Please design the piece that closes the front of a wall-mounted electrical box above its door opening. The door's foam seal presses on it, and together they keep splashes of cutting emulsion away from 380 V switchgear.

Heights are from the box's centre, depths from its front face. The box is 1.5 mm sheet steel. Its two side returns lie flush with the front face, are 1.5 mm thick and stand 420 mm apart. The underside of its top wall is at 198.5 mm and reaches forward to the front face.

The shut door's upper edge is at 175 mm. Its seal touches the front face in a band from 164 to 172 mm, and runs on a little way over both side returns. After the box is finished, a switchgear plate 410 mm wide and 310 mm high, centred on the box, goes in through the opening.

The seal's light pressure is the only load. Quantity: 200 a year.

The lower edge decides this part. It has to lie below the seal's band, which starts at 164 mm, and above the switchgear plate, which reaches 155 mm. I put it at 160 mm, so the seal has 4 mm of metal beyond it and the plate passes with 5 mm to spare.

From there up to the top wall is 38.5 mm, and the gap between the side returns is 420 mm. The lintel is therefore a flat strip of 420 x 38.5 mm. Three of its edges meet the box and can be welded there, so it needs no folds of its own for stiffness.

It is laser cut from 1.5 mm DC01, the same thickness as the returns. Set flush with them, it gives the seal a level face across both joints. There are no holes to let emulsion in. The cut edges are broken by 0.2 mm. The top joint and the upper part of both end joints lie outside the seal, and powder does not reliably close a gap, so the welds run unbroken along all three edges. They are ground flush on the front where the seal crosses them, and the strip is powder coated after that.

The part in FreeCAD (millimetres):

```python
"""Box lintel.

The origin lies in the middle of its front face, 179.25 above the box's centre; z points up and y out of the box.
"""

import FreeCAD as App
import Part
from FreeCAD import Vector

SHEET = 1.5
SHEET_BREAK = 0.2
BOX_W = 510
BOX_LIP = 40
BOX_JAMB = 45


def cut_edges(part):
    """The edges round both skins of a sheet piece."""
    return [e for e in part.Edges if e.BoundBox.YLength < SHEET / 2]


def make_box_lintel():
    width = BOX_W - 2 * BOX_JAMB
    height = BOX_LIP - SHEET
    lintel = Part.makeBox(width, SHEET, height, Vector(-width / 2, -SHEET, -height / 2))
    # A sheet piece too large to tumble has its cut edges broken by the brush
    return lintel.makeChamfer(SHEET_BREAK, cut_edges(lintel))


result = make_box_lintel()
Part.show(result)
```
